Each arm of a small quadcopter is clamped between two plates by a short, wide bolt in two halves. This is the lower half, which also locates the arm.

Requirements, with heights from the underside of the lower plate:
- It passes up through 10 mm holes in a stack 7 mm thick: 1.5 plate, 4 arm, 1.5 plate.
- The upper half has an M8 x 0.75 external thread and a flange that bears on top of the stack. Its thread reaches from 5.7 mm down to 0.5 mm below the datum.
- It must never stop the clamp from closing.
- A two-pronged key made for 2 mm slots holds it from below.
- The ground is 3.5 mm below the datum.
- Flight loads pull with about 80 N; tightening adds more.
- Two per aircraft, 2,000 a year, as light as possible.

Round, threaded and light: it is turned from 7075-T6 bar, tapped, slotted and anodised.

The sleeve is 9.9 mm across, so it locates the arm with 0.1 mm of clearance. It is 6.3 mm long in a 7 mm stack. The missing 0.7 mm makes sure that the two flanges squeeze the plates and don't meet the sleeve's end first.

With the M8 thread inside, 0.95 mm of wall is left. That is 27 mm² of section, or 3 MPa under the 80 N of flight load.

The flange is 12.2 mm across and only 1.2 mm thick, which leaves 2.3 mm to the ground. A 2 mm slot runs across it, 0.7 mm deep. The mating thread ends level with the slot's floor, so it can't push the key out.

CAD program (build123d, mm):

```python
"""Sleeve nut."""

import math
from build123d import *

FLANGE_D = 12.2
NUT_FLANGE_T = 1.2
EDGE = 0.3
SLEEVE_D, SLEEVE_L, NUT_SLOT_W, NUT_SLOT_DEPTH = 9.9, 6.3, 2, 0.7
BOLT_THREAD = 8


def rounded(corners):
    """A flat outline through corners (x, y, radius)."""
    points, turns, edges = [Vector(x, y) for x, y, _ in corners], [], []
    for k, (p, (_, _, r)) in enumerate(zip(points, corners)):
        a, b = (points[k - 1] - p).normalized(), (points[(k + 1) % len(points)] - p).normalized()
        half = math.radians(a.get_angle(b)) / 2
        run = r / math.tan(half)
        turns.append((p + a * run, p + (a + b).normalized() * (r / math.sin(half) - r), p + b * run, b))
    for (start, middle, end, way), following in zip(turns, turns[1:] + turns[:1]):
        if (end - start).length > 1e-6:
            edges.append(Edge.make_three_point_arc(start, middle, end))
        straight = (following[0] - end).dot(way)
        assert straight > -1e-6, f"the radii at {end} overlap"
        if straight > 1e-6:
            edges.append(Edge.make_line(end, following[0]))
    face = Face(Wire(edges))
    return face if face.normal_at().Z > 0 else -face


def turned(profile):
    """A half section (r, z) to revolve about z."""
    return Plane.XZ * rounded([(r, z, 0) for r, z in profile])


r, sleeve, bore = FLANGE_D / 2, SLEEVE_D / 2, BOLT_THREAD / 2
with BuildPart() as nut:
    revolve(turned([(bore, -NUT_FLANGE_T), (r - EDGE, -NUT_FLANGE_T), (r, EDGE - NUT_FLANGE_T), (r, 0), (sleeve, 0), (sleeve, SLEEVE_L - EDGE), (sleeve - EDGE, SLEEVE_L), (bore, SLEEVE_L)]), Axis.Z)
    with BuildSketch(Plane.XY.offset(-NUT_FLANGE_T)):       # for the two-pronged key
        Rectangle(2 * FLANGE_D, NUT_SLOT_W)
    extrude(amount=NUT_SLOT_DEPTH, mode=Mode.SUBTRACT)

result = nut.part
```
